- The right-hand finger of a small parallel gripper. It moves without turning and presses objects against its mirror image.
- Origin: the link pivot, on the finger's underside. Forward is −y; the other finger is towards −x.
- Link pivot (0, 0): a 4 mm steel barrel turns in the finger. Links above and below bear on it with 7 mm bosses, 3 mm apart.
- Crank pivot (8.8, 19.5): another 4 mm barrel turns here. The crank's underside is at z = 3.4, and a spring washer presses the finger up against it.
- Gripping face: centred near y = −37.5. The faces must meet when the link pivot is 4.96 mm from the centre plane. The pivot can go on to 3.85 mm, to press thin work.
- Worst load in a grip between both fingers: 8 N outward on the gripping face. Faces should be parallel in a steady, lighter grip.
- Handles hard and soft classroom objects, dry. 300 a year.

Bending decides this piece. I print it flat and solid in PETG, so that the beads run along the shank. The neck is about 4.35 mm wide and 3 mm thick where bending is worst: 8 N × 27.5 mm / (3 × 4.35² / 6) is 23 MPa, against about 35 that I allow. A 25 mm radius leads from the eye into the neck and avoids a sharp step.

The pad carries five rounded ridges at 2.1 mm pitch. It toes in by 0.8°, because the loaded shank turns it outward; the foremost ridge therefore meets its partner first.

The link's eye has a 3.7 mm radius, so the two fingers' eyes still clear by 0.3 mm at the closing limit. At the heel a 0.4 mm boss fills the height up to the crank and serves as the bearing face. Both bores are reamed to 4.03 mm to run on the barrels. The tip also has a 3 mm hole.

CAD program (CadQuery, mm):

```python
"""Right finger. The origin is the link's eye; the pad faces -x."""

import math
import cadquery as cq

GEAR_X = 13  # the crank's fixed axis from the centre plane
PIVOT_X = 4.2  # the links' fixed axis from the centre plane
PIVOT_Y = 19.5  # the links' fixed axis ahead of the crank's; the finger's two pivots are offset alike
RUNNING = 0.03  # a reamed bore over its barrel
GEAR_GAP = 0.4  # from the finger's top to the crank's underside
LEAD_IN = 0.3  # at the mouths of the pivot bores
BED_CHAMFER = 0.3  # against the first layer's spread
PLATE_T = 3  # the finger's thickness
CORNER_R = 0.6
EYE_R = 3.7  # between the links' ends
HEEL_R = 2.8
HEEL_EYE_R = 3.5  # a wall of 1.5 round the barrel, under the crank's end
HEEL_BLEND = 2
HEEL_BOSS_D = 6.6  # bears under the crank
KNEE = (3.1, 0.5)
KNEE_R = 33
SHANK_X = -0.6
THROAT_R = 25
TIP_Y = 37.5
TIP_HOLE = 3
TIP_R = 5.8
TIP_X = -1  # centre of the rounded end
PAD_X = 4.9
TOE_IN = 0.8  # of each pad: a steady, lighter grip bends it parallel
PAD_Y = 32.2
RIDGES = 5
RIDGE_PITCH = 2.1
RIDGE_H = 0.4
SLEEVE_NUTS = {3: (4, 6, 2), 4: (6, 8, 2.5)}  # barrel (h8), head, key
PIN_D = SLEEVE_NUTS[3][0]
PIVOT_BORE = PIN_D + RUNNING
HEEL = (GEAR_X - PIVOT_X, PIVOT_Y)  # the crank's eye in the finger


def polar(radius, angle):
    """The vector of this length and direction (in radians)."""
    return cq.Vector(radius * math.cos(angle), radius * math.sin(angle))


def tangent_angle(start, centre, radius, hand):
    """The direction from the centre to where a line from start touches a circle; hand is 1 or -1."""
    way = cq.Vector(start) - centre
    return math.atan2(way.y, way.x) + hand * math.acos(radius / way.Length)


heel, tip = cq.Vector(HEEL), cq.Vector(TIP_X, -TIP_Y)
heel_angle = math.atan2(heel.y, heel.x)
inward = heel_angle + math.pi / 2 + math.asin((HEEL_R - EYE_R) / heel.Length)
lap = math.acos(HEEL_R / HEEL_EYE_R)  # from a flank's normal to where the flank meets the heel's eye
heel_front = heel + polar(HEEL_EYE_R, inward + lap)
heel_back = heel + polar(HEEL_EYE_R, tangent_angle(KNEE, heel, HEEL_R, 1) - lap)
tip_back = tip + polar(TIP_R, tangent_angle(KNEE, tip, TIP_R, -1))
throat = cq.Vector(SHANK_X - THROAT_R, -math.sqrt((EYE_R + THROAT_R) ** 2 - (SHANK_X - THROAT_R) ** 2))
eye_end = throat.normalized() * EYE_R
eye_front = polar(EYE_R, inward)
notches = [
    cq.Vector(
        RIDGE_H - PAD_X + (RIDGES / 2 - k) * RIDGE_PITCH * math.tan(math.radians(TOE_IN)),
        -PAD_Y - k * RIDGE_PITCH,
    )
    for k in range(RIDGES + 1)
]

profile = (
    cq.Workplane("XY")
    .moveTo(heel_back.x, heel_back.y)
    .lineTo(*KNEE)
    .lineTo(tip_back.x, tip_back.y)
    .radiusArc((TIP_X, -TIP_Y - TIP_R), TIP_R)
    .tangentArcPoint(notches[-1], relative=False)
)
for notch in reversed(notches[:-1]):
    profile = profile.sagittaArc(notch, RIDGE_H)
profile = (
    profile.lineTo(SHANK_X, -PAD_Y)
    .lineTo(SHANK_X, throat.y)
    .radiusArc(eye_end, -THROAT_R)
    .radiusArc(eye_front, EYE_R)
    .lineTo(heel_front.x, heel_front.y)
    .threePointArc(heel + polar(HEEL_EYE_R, heel_angle), heel_back)
    .close()
)

pad_corners = cq.selectors.BoxSelector(
    (-PAD_X, notches[-1].y - 0.1, -1), (SHANK_X + 0.1, -PAD_Y + 0.1, 1)
)
heel_corners = cq.selectors.BoxSelector(
    (heel.x - HEEL_EYE_R - 0.1, heel.y - HEEL_EYE_R - 0.1, -1),
    (heel.x + HEEL_EYE_R + 0.1, heel.y, 1),
)
outline = (
    cq.Sketch()
    .face(profile.val())
    .vertices(cq.selectors.NearestToPointSelector((*KNEE, 0)))
    .fillet(KNEE_R)
    .reset()
    .vertices(pad_corners)
    .fillet(CORNER_R)
    .reset()
    .vertices(heel_corners)
    .fillet(HEEL_BLEND)
    .reset()
)

finger = (
    cq.Workplane("XY")
    .placeSketch(outline)
    .extrude(PLATE_T)
    .faces("<Z")
    .edges()
    .chamfer(BED_CHAMFER)
)
boss = cq.Workplane("XY", origin=(*HEEL, PLATE_T)).circle(HEEL_BOSS_D / 2).extrude(GEAR_GAP)
bores = (
    cq.Workplane("XY")
    .pushPoints([(0, 0), HEEL])
    .circle(PIVOT_BORE / 2)
    .extrude(PLATE_T + GEAR_GAP)
)
tip_hole = cq.Workplane("XY").center(0, -TIP_Y).circle(TIP_HOLE / 2).extrude(PLATE_T)

result = (
    finger.union(boss)
    .cut(bores)
    .edges("%CIRCLE")
    .filter(lambda edge: abs(2 * edge.radius() - PIVOT_BORE) < 1e-6)
    .chamfer(LEAD_IN)
    .cut(tip_hole)
)
```
